On a welding robot's upper arm, two round openings let a fitter reach the screws of the joint drives. This part closes one of them. The arm offers a flat machined seat of 164 mm diameter round a 128 mm opening, with four M4 threads, 11 mm deep, on a 144 mm circle. Nothing inside rises above the seat. The cap carries no load, but it swings with the arm, meets dust and the odd spatter, and may be brushed by a hose, so no edge or screw head should catch. It comes off for service. With eight on each machine, 96 are needed a year.

With no load to carry, the cap can be a thin shell. At 96 a year a mould would not pay, so it is sintered in PA12, which needs no draft, and painted. A hot drop of spatter can mark nylon, and then the cap is cheap to replace.

It is 162 mm across, 1 mm inside the seat all round, so its edge never overhangs. The wall is 3 mm. It stands 16 mm high with a 12 mm radius round the crown, over which a hose slides.

Each screw sits in a niche in that rounded edge. The shell is solid below it, and the head bears 6 mm above the seat, so clamping does not crush the wall, as long as the screws are tightened lightly. At 0.5 N m an M4 screw pulls about 0.6 kN, or 28 MPa on the 22.6 mm² under its head, and sintered PA12 bears some 45 MPa; the usual 3 N m would crush it. Medium threadlocker keeps so light a screw from working loose. A 4 mm high head ends 10 mm up, well below the crown. A hose could catch on a square edge where a niche cuts the crown, so the rim of each niche is rounded to 0.5 mm, which sintering gives without handwork. An M4 × 12 screw then has 6 mm of thread in the arm.

The part in build123d (millimetres):

```python
"""Hub cap."""

import math
from collections import namedtuple
from build123d import *

X, Y, Z = Vector(1, 0, 0), Vector(0, 1, 0), Vector(0, 0, 1)
DOWN = (Align.CENTER, Align.CENTER, Align.MAX)
Metric = namedtuple("Metric", "pitch clear head key sink")
METRIC = {3: Metric(0.5, 3.4, 5.5, 2.5, 6.5), 4: Metric(0.7, 4.5, 7, 3, 8), 5: Metric(0.8, 5.5, 8.5, 4, 9.5), 6: Metric(1, 6.6, 10, 5, 11), 8: Metric(1.25, 9, 13, 6, 15),
          10: Metric(1.5, 11, 16, 8, 18), 12: Metric(1.75, 13.5, 18, 10, 20), 16: Metric(2, 17.5, 24, 14, 26), 20: Metric(2.5, 22, 30, 17, 33)}
LEAD_IN = 0.5  # chamfer at the mouth of a bored seat; this cap has none
SPOT_FACE = 2  # depth of the counterbore under each screw head
COVER_WALL = 3
COVER_SEAT = 6
HUB_D = 164
CAP_H = 16
CAP_R = 12
NICHE_EDGE = 0.5  # radius on the rim of each niche, where a hose could catch
NICHE_ROOT = 0.3  # radius round each niche's floor, clear of the counterbore; the rim's rounding runs on over it without a corner
Holes = namedtuple("Holes", "kind d depth plane points m sink cored", defaults=([(0, 0)], 0, 0, 0))


def facing(origin, z=Z, x=None):
    return Plane(origin, x_dir=x or (Y if abs(z.X) > 0.9 else X), z_dir=z)


def level(z):
    return Plane.XY.offset(z)


def circle(d, count, start=0.0):
    return [(d / 2 * math.cos(a), d / 2 * math.sin(a)) for a in (math.radians(start + 360 * k / count) for k in range(count))]


def clear(m, depth, plane, points, sink=0):
    return Holes("drill", METRIC[m].clear, depth, plane, points, m, sink)


def rim_points(length, width, inset):
    """Four screws on the round ends of an oval cover."""
    return [(x + math.copysign((length - width) / 2, x), y) for x, y in circle(width - 2 * inset, 4, 45)]


Cover = namedtuple("Cover", "length width height radius m points niche wall draft", defaults=(9, COVER_WALL, 0))
HUB_CAP = Cover(HUB_D - 2, HUB_D - 2, CAP_H, CAP_R, 4, rim_points(HUB_D, HUB_D, 10))


def oval(length, width, plane=Plane.XY):
    with BuildSketch(plane) as sketch:
        if length > width:
            SlotOverall(length, width)
        else:
            Circle(width / 2)
    return sketch.sketch


def drill(table):
    """Cuts a table of holes into the piece that is being built."""
    for holes in table:
        with Locations(holes.plane), Locations(*holes.points):
            Cylinder(holes.d / 2, holes.depth, align=DOWN, mode=Mode.SUBTRACT)
            if holes.sink:
                Cylinder(METRIC[holes.m].sink / 2, holes.sink, align=DOWN, mode=Mode.SUBTRACT)
            if holes.kind == "seat":
                Cone(holes.d / 2, holes.d / 2 + LEAD_IN, LEAD_IN, align=DOWN, mode=Mode.SUBTRACT)


def cover_holes(cover):
    return [clear(cover.m, COVER_SEAT + SPOT_FACE, level(COVER_SEAT + SPOT_FACE), cover.points, SPOT_FACE)]


def niche_room(plan, cover, root):
    """What a niche cuts away above its floor, with that radius round the floor."""
    with BuildPart() as room:
        extrude(plan, cover.height, taper=-cover.draft)
        if root:
            fillet(room.edges().group_by(Axis.Z)[0], root)
    return room.part


def cover_skin(cover, inset=0):
    """The crown with a niche at each screw; inset by the wall, it is the room inside."""
    straight, width, floor = (cover.length - cover.width) / 2, cover.niche + 2 * inset, 0 if inset else COVER_SEAT + SPOT_FACE
    with BuildPart() as skin:
        extrude(oval(cover.length - 2 * inset, cover.width - 2 * inset), cover.height - inset, taper=cover.draft)
        fillet(skin.edges().group_by(Axis.Z)[-1], cover.radius - inset)
        for x, y in cover.points:
            out = Vector(x - min(max(x, -straight), straight), y).normalized()
            plan = oval(3 * width, width, facing(Vector(x, y, floor) + out * width, Z, out))
            add(niche_room(plan, cover, 0 if inset else NICHE_ROOT), mode=Mode.SUBTRACT)
        if not inset:  # from its arc in the flat top, the fillet follows each niche's whole rim
            fillet(skin.faces().sort_by(Axis.Z)[-1].edges().group_by(SortBy.RADIUS)[0], NICHE_EDGE)
    return skin.part


cover = HUB_CAP

with BuildPart() as shell:
    add(cover_skin(cover))
    add(cover_skin(cover, cover.wall), mode=Mode.SUBTRACT)
    drill(cover_holes(cover))

result = shell.part
```
